We need a removable cover for two equal openings on the tunnel rig, each 600 mm wide and 540 mm high.

One is in the tail wall. Behind it stands a 30 kW motor and pump, which draws its cooling air through this cover and is taken out through the opening. The other closes a cable duct inside the rear cab. Both walls have four tapped M6 holes round the opening, on a rectangle of 626 × 566 mm with the same centre.

Keep within 350 mm of the centre sideways: the duct's wall folds back beyond that. Hands will touch the edges at every service, and the tail is splashed with mud. Quantity: 60 a year.

One cover for both places saves a drawing and a spare part, so the louvred version also goes into the cab.

It is a flat 3 mm sheet of S235, 652 × 592 mm, which laps the opening by 26 mm on every side. That puts the four 6.6 mm bolt holes 13 mm outside the opening and 13 mm from the cover's edge. The sheet stays within 326 mm of the centre.

For the motor's air there are 28 slots of 260 × 10 mm, in two columns at 30 mm pitch. Together they open about 0.07 m². The 20 mm bars between them, and the solid strip down the middle, keep the thin sheet stiff.

The corners are rounded to 12 mm and the cut edges are broken by 0.3 mm, since fitters lift it off by hand.

The model, in FreeCAD:

```python
"""Tail hatch. X runs across it and Z up; the origin lies 950 mm below the opening's centre."""

import FreeCAD as App
import Part
from FreeCAD import Vector


def grid(du, dv, at=(0, 0), nu=2, nv=2):
    return [(at[0] + (i - (nu - 1) / 2) * du, at[1] + (j - (nv - 1) / 2) * dv) for i in range(nu) for j in range(nv)]


EDGE_BREAK = 0.3
CLEAR = {4: 4.5, 6: 6.6, 8: 9, 10: 11, 12: 13.5, 16: 17.5, 20: 22, 24: 26}  # ISO 273 medium
COVER = 3
HATCH_LAP, LOUVRE = 26, 10
TAIL_HATCH = (-300, 300, 680, 1220)


def panel(u0, u1, v0, v1, radius):
    """Makes a sheet between limits, with rounded corners."""
    sheet = Part.makeBox(u1 - u0, COVER, v1 - v0, Vector(u0, -COVER / 2, v0))
    corners = [e for e in sheet.Edges if abs(e.Length - COVER) < 0.001]
    return sheet.makeFillet(radius, corners)


def holes(diameter, *points):
    return [Part.makeCylinder(diameter / 2, 2 * COVER, Vector(u, -COVER, v), Vector(0, 1, 0)) for u, v in points]


def slots(length, width, *points):
    r = width / 2
    h = length / 2 - r
    cutters = []
    for u, v in points:
        a = Vector(u - h, -COVER, v - r)
        b = Vector(u + h, -COVER, v - r)
        c = Vector(u + h, -COVER, v + r)
        d = Vector(u - h, -COVER, v + r)
        outline = Part.Wire([
            Part.LineSegment(a, b).toShape(),
            Part.Arc(b, Vector(u + h + r, -COVER, v), c).toShape(),
            Part.LineSegment(c, d).toShape(),
            Part.Arc(d, Vector(u - h - r, -COVER, v), a).toShape(),
        ])
        cutters.append(Part.Face(outline).extrude(Vector(0, 2 * COVER, 0)))
    return cutters


def break_edges(part, size):
    """Chamfers a sheet's cut edges on both faces, but for its bolt holes. Size 0 leaves the blank as it is cut."""
    def in_face(edge):
        ends = edge.Vertexes
        return len(ends) == 2 and abs(ends[0].Y - ends[1].Y) < 0.001

    if size:
        return part.makeChamfer(size, [e for e in part.Edges if in_face(e)])
    return part


def hatch_bolts(opening):
    u0, u1, v0, v1 = opening
    return grid(u1 - u0 + HATCH_LAP, v1 - v0 + HATCH_LAP, ((u0 + u1) / 2, (v0 + v1) / 2))


def hatch(opening):
    sheet = panel(*(edge + s * HATCH_LAP for edge, s in zip(opening, (-1, 1, -1, 1))), 12)
    return sheet.cut(holes(CLEAR[6], *hatch_bolts(opening)))


def make_tail_hatch(edge=EDGE_BREAK):
    # In the tail wall, the motor behind it breathes through the slots, and comes out this way with its pump
    part = hatch(TAIL_HATCH)
    part = part.cut(slots(260, LOUVRE, *grid(300, 30, (0, 930), 2, 14)))
    return break_edges(part, edge)


result = make_tail_hatch()
Part.show(result)
```
